The chassis of a tracked underwater robot needs a floor that ties its two side frames together and carries the linkage that lifts its cleaning head. Take the crank pin as datum. The frames' inner faces are 312 mm apart; their flat undersides lie 105 mm below the pin and run from 36 mm ahead of it to 506 mm behind. Wheel sleeves, 55 mm across, are welded through the frames 4 mm ahead of the pin and 158, 320 and 482 mm behind. They reach 76 mm inward, and their lowest line is 88 mm below the pin. The crank's posts, with feet 52 mm long, stand near the middle under the pin and pass on 6 kN forward and 3.2 kN down. The actuator's lugs, 292 mm behind, take the 6 kN back. The robot comes out of sludgy water and must drain. Ten are needed a year.

Only 17 mm of height is free between the sleeves and the frames' undersides. A flat plate of 12 mm fits there, 1 mm under the sleeves. It is 304, because it is welded and lives wet, and laser-cut, because its whole shape is an outline.

The plate measures 312 × 543 mm. At each of the eight sleeves a notch is cut 34 mm into the edge. It drains the floor and opens the way to the underside of the weld between sleeve and frame, which the plate would otherwise cover. Three lands of 78 mm a side remain for welding to the frames.

The notches leave a neck 244 mm wide. At the front the posts bend it with 6000 × 95 + 3200 × 38 = 692,000 N mm. Divided by 244 × 12²/6 = 5856 mm³, that is 118 MPa, a little over half the yield of 304. The notches' corners have a radius of 15 mm.

CAD program (CadQuery, mm):

```python
"""Floor. The front looks toward -y. y = 0 lies 250 mm behind the crank pin; z = 0 is the plate's underside, 101 mm below the pin."""

import cadquery as cq

SIDES = (1, -1)  # left, right
FRAME_X = 156
FLOOR_T = 12
FLOOR_FRONT = -285
FLOOR_REAR = 258
WHEEL_PITCH = 162
WHEEL_FIRST = -254
WHEEL_YS = [WHEEL_FIRST + k * WHEEL_PITCH for k in range(4)]


def make_floor():
    floor = (
        cq.Workplane("XY")
        .center(0, (FLOOR_FRONT + FLOOR_REAR) / 2)
        .rect(2 * FRAME_X, FLOOR_REAR - FLOOR_FRONT)
        .extrude(FLOOR_T)
    )
    notches = (
        cq.Workplane("XY")
        .pushPoints([(s * FRAME_X, y) for s in SIDES for y in WHEEL_YS])
        .rect(68, 84)
        .extrude(FLOOR_T)
        .edges("|Z")
        .fillet(15)
    )
    return floor.cut(notches)  # they drain the floor


result = make_floor()
```
